We need a carrier that hangs a piezo stack inside the moving platform of a positioning stage. It must hardly change length with temperature, because its growth shifts the stage's zero.

Take y along the drive axis from the stage's centre. The carrier rests on platform shelves at y 65, which begin at x ±17. M6 screws at x ±24 clamp it there, under 10 mm sleeves that end at y 75. The stack's seat, 17.8 mm wide and 18 mm deep, is bonded on at y -52 and pushes towards -y with up to 2.4 kN. Chamfers of 3.2 mm flank its bonded face. The stack is 16 mm square and goes in from behind.

Below the shelves the trough is 34 mm wide and ends at y -63; its floor lies 10 mm in front of the axis. Above them the pocket is 68 mm wide. The corners of both have a radius of 5.5 mm. Stretch must stay well below that of the stack, which has 85 N/µm. Room air, 10 to 40 °C. Quantity: 200 a year.

From shelf to seat there are 117 mm. In Invar they grow about 0.15 µm a degree; in aluminium it would be 2.7 µm. The part is milled from stabilised plate, drilled in a jig and nickel plated.

It is a U, 18 mm thick, with two ears. The arms are 7 mm wide, so their stiffness is 141,000 x 252 / 117 = 300 N/µm, over three times the stack's. The foot is 10 mm thick. As a beam between the arms it bears 2,400 x 25 / 4 / 300 = 50 MPa at most.

Inside corners of 3.2 mm let a 6 mm cutter through. Under each ear the arm narrows to 4.5 mm. This undercut moves the corner radius inwards, so the ear is flat from x 16.7 and lies fully on the shelf. Without it the radius would ride on the shelf's edge. The 6.4 mm ear holes clear the M6 screws, and 1 mm of play remains in the trough.

The model, in OpenSCAD:

```openscad
// Cradle. Drawn where it lies in the body, about the drive's axis.

$fn = 96;
eps = 0.01;

POCKET_R = 5.5;
CRADLE_W = 32;
CRADLE_T = 18;
CRADLE_SLOT = 18;
CRADLE_R = 3.2;
CRADLE_PLAY = 1;
FOOT_Y = [-62, -52];
EAR_Y = [65, 75];
EAR_X = 30;
EAR_HOLE = 6.4;
EAR_CHAMFER = 2;
NECK_X = 13.5;
NECK_Y = [56, 60.5];  // an undercut keeps the ear flat as far as the trough's edge
CRADLE_HALF = [
    [CRADLE_W / 2, FOOT_Y[0], POCKET_R - CRADLE_PLAY],
    [CRADLE_W / 2, NECK_Y[0], 0],
    [NECK_X, NECK_Y[1], CRADLE_R],
    [NECK_X, EAR_Y[0], CRADLE_R],
    [EAR_X - EAR_CHAMFER, EAR_Y[0], 0],
    [EAR_X, EAR_Y[0] + EAR_CHAMFER, 0],
    [EAR_X, EAR_Y[1], 0],
    [CRADLE_SLOT / 2, EAR_Y[1], 0],
    [CRADLE_SLOT / 2, FOOT_Y[1], CRADLE_R]
];  // x, y, radius
CRADLE_OUTLINE = concat(
    CRADLE_HALF,
    [for (i = [len(CRADLE_HALF) - 1 : -1 : 0])
        [-CRADLE_HALF[i][0], CRADLE_HALF[i][1], CRADLE_HALF[i][2]]]
);
TIES = [-24, 24];

function xy(corner) = [corner[0], corner[1]];
function unit(v) = v / norm(v);

// The arc of radius r that rounds the corner p between its neighbours a and b
function arc(a, p, b, r) =
    let (
        u = unit(a - p),
        v = unit(b - p),
        half = acos(u * v) / 2,
        centre = p + unit(u + v) * r / sin(half),
        from = p + u * r / tan(half) - centre,
        start = atan2(from[1], from[0]),
        sweep = sign(cross(p - a, b - p)) * (180 - 2 * half),
        steps = ceil($fn * abs(sweep) / 360)
    )
    [for (i = [0 : steps]) centre + r * [cos(start + sweep * i / steps), sin(start + sweep * i / steps)]];

module rounded_polygon(corners) {
    n = len(corners);
    polygon([
        for (i = [0 : n - 1])
            let (p = xy(corners[i]), r = corners[i][2])
            each r > 0
                ? arc(xy(corners[(i + n - 1) % n]), p, xy(corners[(i + 1) % n]), r)
                : [p]
    ]);
}

module cradle() {
    difference() {
        linear_extrude(height = CRADLE_T, center = true)
            rounded_polygon(CRADLE_OUTLINE);
        for (x = TIES)
            translate([x, EAR_Y[0] - eps, 0])
                rotate([-90, 0, 0])
                    cylinder(h = EAR_Y[1] - EAR_Y[0] + 2 * eps, r = EAR_HOLE / 2);
    }
}

cradle();
```
